- Job: carries both wings of a mechanical bird and swings them together, 12 degrees, up to 1.4 times a second.
- Datum: the bird's middle plane; distances run along the shaft.
- Two bronze bushes, reamed 5, each from 23.3 to 27.5 on either side. They sit in wood, and their spacing changes by up to 0.7 mm.
- Two wing hubs with 3.5 square holes, 8.6 long, outer ends at 36.5. Each is clamped by a domed cap, tapped M3 and 4.6 deep.
- One lever, 2 thick with a 10 mm boss, inner face at 12.4 on the far side; its seat is cut to suit. It must keep its angle to the square holes.
- Loads: 80 N mm from the lever; 28 N across the shaft at each wing's middle, 34 out.
- Indoors, oiled. 200 a year.

The lever, both bushes and both hubs lie on one axis, so I turn one piece from bright brass C360 bar, 79 long. The middle stays at 6 mm. Journals of 4.95 start at 22.9 and the squares at 27.9, which leaves 0.4 at each bush face: 0.8 in all for wood that moves 0.7.

The squares are 3.47 across. Their corners measure 4.9, so they fit within the journal and the bushes pass over them. Each hub is clamped against the shoulder where its square begins. There 28 N at 6.1 mm gives 171 N mm, or up to 35 MPa in the square.

A flat 0.5 deep runs from 12.4 to the far shoulder. The lever slides on from that end, stops where the flat does and is soldered there. The flat is parallel to two sides of the squares, so it clocks lever and wings together. Each end has a 2.3 undercut and 3 mm of M3 thread.

The part in FreeCAD (millimetres):

```python
"""Wing shaft."""

import FreeCAD as App
import Part
from FreeCAD import Vector


def capped(steps):
    """A shaft that is the same to both sides, and ends in the threads for two caps."""
    end = steps[-1][1] + RELIEF[CAP_THREAD]
    half = [*steps, (RELIEF_D[CAP_THREAD], end), (CAP_THREAD, end + STUD_L)]
    return [-half[-1][1], *((d, -z) for (d, _), (_, z) in zip(half[:0:-1], half[-2::-1])), *half]


PLAY = 0.05  # off a journal
KEYED = 0.03  # on a broached seat that clocks a lever or a wing
FLAT = 0.5  # depth of a driving flat
LEAD_IN = 0.3
RELIEF, RELIEF_D = {2: 0.8, 3: 1, 4: 1.2}, {2: 1.5, 3: 2.3, 4: 3}  # behind a turned thread
WING_Y = 31.5
WING_T = 5
CAP_THREAD = 3
STUD_L = 3
JOURNAL_D = 5
BUSH_L = 3.7
FLANGE_T = 0.5
SHAFT_D, WING_BUSH_Y, SHAFT_FLOAT = 6, 27, 0.4
HUB_SQUARE = 3.5
HUB_Y = WING_BUSH_Y + FLANGE_T + SHAFT_FLOAT
LEVER_Y = 12.4  # inner face of the lever, on the far side, which is -z here
WING_SHAFT = capped([(SHAFT_D, WING_BUSH_Y - BUSH_L - SHAFT_FLOAT), (JOURNAL_D - PLAY, WING_Y + WING_T - RELIEF[CAP_THREAD])])
WING_FLAT = (SHAFT_D, -LEVER_Y, -WING_BUSH_Y + BUSH_L)


def turned_section(steps, edge=LEAD_IN):
    """Half the section of a stepped round piece, with its outer corners chamfered."""
    places, radii = [steps[0], *(z for _, z in steps[1:])], [0, *(d / 2 for d, _ in steps[1:]), 0]
    points = [(0, places[0])]
    for k in range(1, len(radii) - 1):
        r, a, b = radii[k], places[k - 1], places[k]
        low, high = (min(edge, (r - other) / 3, (b - a) / 4) for other in (radii[k - 1], radii[k + 1]))
        points += [(r - low, a), (r, a + low)] if low > 0 else [(r, a)]
        points += [(r, b - high), (r - high, b)] if high > 0 else [(r, b)]
    points += [(0, places[-1]), points[0]]
    return Part.Face(Part.makePolygon([Vector(r, 0, z) for r, z in points]))


def with_flats(steps, flats):
    """A turned piece with flats toward +y, each (diameter, from, to)."""
    outline = turned_section(steps)
    piece = outline.revolve(Vector(0, 0, 0), Vector(0, 0, 1), 360)
    for d, a, b in flats:
        piece = piece.cut(Part.makeBox(d, d, abs(b - a), Vector(-d / 2, d / 2 - FLAT, min(a, b))))
    return piece


shaft = with_flats(WING_SHAFT, [WING_FLAT])
square = HUB_SQUARE - KEYED
length = WING_Y + WING_T - HUB_Y
for z in (HUB_Y, -HUB_Y - length):
    ring = Part.makeCylinder(SHAFT_D / 2, length, Vector(0, 0, z))
    ring = ring.cut(Part.makeBox(square, square, length, Vector(-square / 2, -square / 2, z)))
    shaft = shaft.cut(ring)

result = shaft.removeSplitter()
Part.show(result)
```
